A wheel axle of a toy cart must not wander sideways, and two of these pieces on each axle, side by side between the rails, prevent it. The rails' inner faces stand 16.2 mm apart, or 15.8 when pressed right home, and even then about 0.4 mm of play must remain; the axle is cross-shaped, 4.7 mm over the tips with 1.86 mm ribs, and a child slides the piece along it with 10 to 30 N. It has to keep its grip through years in damp cupboards, neighbouring beams on the 8 mm grid limit it to under 8 mm across, one end must also be able to stand among four studs, 4.8 mm across, 1.7 high and 8 mm apart in a square, and 200,000 are needed a year.

Grip that lasts in damp air is the hard part, so I take acetal. Nylon would swell by about 1% there, near 0.05 mm at this bore, and soften.

The cross hole keys on the ribs' flanks but squeezes only two tips, 0.08 mm tight over 2.4 mm in the middle. A slit 4.6 mm long and 1 mm wide goes through the waist, and the wall bends oval instead of stretching. That keeps the force within reach of a child's fingers.

Length follows from the rails: 15.8 − 2 × 7.7 leaves the 0.4 mm of play. The flanges are 7.4 mm across and the waist 6 mm, which gives fingertips an edge to push on. One flange has four notches of 2.4 mm radius for the studs, and the waist behind it clears them.

A split injection mould forms waist and slit in one opening. Two cross cores meet in the middle; these are the ones to fit to 0.01 mm.

CAD program (FreeCAD, mm):

```python
"""Bush. Slit bush along z; the upper flange is notched."""

import math
import FreeCAD as App
import Part
from FreeCAD import Vector

PITCH = 8.0
ROUND_D = 7.4  # a beam's height, and the flanges of bushes
AXLE_D, AXLE_RIB, AXLE_ROOT_R = 4.7, 1.86, 0.4  # runs in the beams' round holes, 4.9 across, with 0.2 of play
LEAD_IN = 0.3
SLIP, TIP_SLIP = 0.04, 0.08  # a gripping cross hole is this much over the axle at its flanks, which only key it, and at its two free tips
GRIP, GRIP_L = 0.08, 2.4  # the other two tips are this much tight over a land midway, and spring the wall oval
SLIDE = 0.14  # a cross hole without grip is this much over its axle all round; here it only sets the slope of the gripping tips' taper
SLIT = 1.0  # lets a grip spring
EDGE_R = 0.3
CORNER_R = 0.25
STUD_H = 1.7
BUSH_L = 7.7
FLANGE_L, WAIST_D = 1.1, 6.0
BUSH_SLIT_L = 4.6
NOTCH_R = 2.4  # a bush's notched flange sits between four studs

Z = Vector(0, 0, 1)


def cross(rib=AXLE_RIB, corner_r=AXLE_ROOT_R, z=0):
    """The outline of the kit's axle section, or that of a hole for it, at height z. Its arms run on past the round tips."""
    end, flank = PITCH / 2, rib / 2
    root = flank + corner_r
    mid = root - corner_r * math.sqrt(0.5)
    quarter = [
        Part.LineSegment(Vector(end, -flank, z), Vector(end, flank, z)),
        Part.LineSegment(Vector(end, flank, z), Vector(root, flank, z)),
        Part.Arc(Vector(root, flank, z), Vector(mid, mid, z), Vector(flank, root, z)),
        Part.LineSegment(Vector(flank, root, z), Vector(flank, end, z)),
    ]
    return Part.Wire([c.toShape().rotated(Vector(), Z, a) for a in (0, 90, 180, 270) for c in quarter])


def cross_hole(length, grip=GRIP, lead=LEAD_IN, land=GRIP_L):
    """The kit's cross hole along z, centred. Its two arms along x taper to a land that grips; the other two stay clear, so that the wall can spring oval."""
    bottom = Vector(0, 0, -length / 2)
    tip_slip, slip = (TIP_SLIP, SLIP) if grip else (SLIDE, SLIDE)
    hole = Part.Face(cross(AXLE_RIB + slip)).extrude(bottom)
    hole = hole.common(Part.makeCylinder((AXLE_D + tip_slip) / 2, length / 2, bottom))

    if grip:
        tight, clear = (AXLE_D - grip) / 2, (AXLE_D + SLIDE) / 2
        profile = Part.makePolygon([
            Vector(tight, 0, 0),
            Vector(tight, 0, -land / 2),
            Vector(clear, 0, -length / 2),
            Vector(clear, 0, 0),
            Vector(tight, 0, 0),
        ])
        pads = Part.Face(profile).revolve(Vector(), Z, 360)
        pads = pads.common(Part.makeBox(PITCH, AXLE_D / 2, length, Vector(-PITCH / 2, -AXLE_D / 4, -length / 2)))
        hole = hole.cut(pads)

    mouth = Part.makeLoft([
        cross(AXLE_RIB + 2 * LEAD_IN, AXLE_ROOT_R - LEAD_IN, -length / 2),
        cross(z=-length / 2 + lead),
    ], True, True)
    mouth = mouth.common(Part.makeCone(AXLE_D / 2 + LEAD_IN, AXLE_D / 2, lead, bottom))
    hole = hole.fuse(mouth).removeSplitter()
    return hole.fuse(hole.mirror(Vector(), Z)).removeSplitter()


def spool(length):
    """The outside of a bush along z: a waist between two flanges."""
    waist = Part.makeCylinder(WAIST_D / 2, length - 2 * FLANGE_L, Vector(0, 0, FLANGE_L - length / 2))
    flanges = [Part.makeCylinder(ROUND_D / 2, FLANGE_L, Vector(0, 0, z)) for z in (-length / 2, length / 2 - FLANGE_L)]
    body = waist.multiFuse(flanges).removeSplitter()
    for d, r in ((WAIST_D, CORNER_R), (ROUND_D, EDGE_R)):
        rims = [e for e in body.Edges
                if isinstance(e.Curve, Part.Circle) and abs(e.Curve.Radius - d / 2) < 1e-4
                and (d == ROUND_D or abs(abs(e.CenterOfMass.z) - (length / 2 - FLANGE_L)) < 1e-4)]
        body = body.makeFillet(r, rims)
    return body


def slit(length, width=SLIT):
    """A round-ended slit that lies along z and goes right through along y."""
    r, top = width / 2, (length - width) / 2
    outline = [
        Part.LineSegment(Vector(r, -PITCH, -top), Vector(r, -PITCH, top)),
        Part.Arc(Vector(r, -PITCH, top), Vector(0, -PITCH, length / 2), Vector(-r, -PITCH, top)),
        Part.LineSegment(Vector(-r, -PITCH, top), Vector(-r, -PITCH, -top)),
        Part.Arc(Vector(-r, -PITCH, -top), Vector(0, -PITCH, -length / 2), Vector(r, -PITCH, -top)),
    ]
    return Part.Face(Part.Wire([c.toShape() for c in outline])).extrude(Vector(0, 2 * PITCH, 0))


def notches(z):
    """The room of four studs round the z axis, for a flange that ends at height z."""
    return [Part.makeCylinder(NOTCH_R, 2 * STUD_H, Vector(x, y, z - STUD_H))
            for x in (-PITCH / 2, PITCH / 2) for y in (-PITCH / 2, PITCH / 2)]


body, bore, spring, studs = spool(BUSH_L), cross_hole(BUSH_L), slit(BUSH_SLIT_L), notches(BUSH_L / 2)
bush = body.cut(bore).cut(spring).cut(studs)

result = bush.removeSplitter()
Part.show(result)
```
